The elbow of a desktop robot arm needs an axle that stays still in the upper arm while forearm and levelling rocker swing on it through ball bearings, and that comes out for service; 300 a year. Measured from the arm's middle plane, the upper arm has two 2.5 mm cheeks with 6.00 mm holes and outer faces at ±20 mm, and between them three brass bushes with 6.00 mm bores slide on. If the arm jams, the forearm's bearings at ±14 mm press sideways with 180 N in all, and caps over both ends leave a pocket of 15 mm diameter that reaches 2.4 mm out from each cheek.

The holes set the diameter, and 5.98 mm lets the shaft be pushed through both cheeks and all the bushes by hand. Strength is no problem: even with the whole 180 N on one side, 4.75 mm from the cheek's middle, the stress is 180 × 4.75 / 21 = 41 MPa.

A nut would not fit under the caps, so both ends have grooves for 0.7 mm circlips, 5.7 mm in diameter and 0.8 mm wide. Their inner edges are 40.4 mm apart, which leaves 0.2 mm at each cheek for the tolerance of the folded sheet. With 0.8 mm of metal outside each groove the shaft is 43.6 mm long and stands out 1.8 mm, inside the 2.4 mm pocket.

Stainless 303 cuts cleanly and needs no plating that would alter the fit. The shaft is grooved on the lathe, ground to size and passivated, with 0.3 mm chamfers to lead it in.

The part in build123d (millimetres):

```python
"""Elbow shaft."""

from build123d import *

SLIP = 0.02
TIGHT = 0.02
SHEET_PLAY = 0.2  # under each circlip that bears on a plate or a channel, for the sheet's tolerance
CHAMFER = 0.3
UPPER_W = 40
PIN_D, PIN_COLLAR_D, PIN_END = 6, 7.6, 0.8
PIN_SHOULDER = (9, 2)  # only for pins with a collar; this shaft has none
GROOVE_D = 5.7
GROOVE_W = 0.8
ELBOW_GROOVE = UPPER_W / 2 + SHEET_PLAY
ON_FLOOR = (Align.CENTER, Align.CENTER, Align.MIN)
HANGING = (Align.CENTER, Align.CENTER, Align.MAX)


def half_section(*points):
    """Sketch of (radius, z) points, to revolve about Z."""
    with BuildSketch(Plane.XZ) as sketch:
        with BuildLine():
            Polyline(*points, close=True)
        make_face()
    return sketch.sketch


start = -ELBOW_GROOVE
end = ELBOW_GROOVE
collar = 0

over, r = GROOVE_W + PIN_END, (PIN_D - SLIP) / 2
with BuildPart() as pin:
    with Locations((0, 0, start - over)):
        Cylinder(r, end - start + 2 * over, align=ON_FLOOR)
    chamfer(pin.edges().filter_by(GeomType.CIRCLE), CHAMFER)
    for z in (start - GROOVE_W, end):
        revolve(half_section((GROOVE_D / 2, z), (PIN_D, z), (PIN_D, z + GROOVE_W), (GROOVE_D / 2, z + GROOVE_W)), Axis.Z, mode=Mode.SUBTRACT)
    if collar:
        Cylinder((PIN_D + TIGHT) / 2, -start, align=HANGING)
        Cylinder(PIN_SHOULDER[0] / 2, PIN_SHOULDER[1], align=ON_FLOOR)
        Cylinder(PIN_COLLAR_D / 2, collar, align=ON_FLOOR)

result = pin.part
```
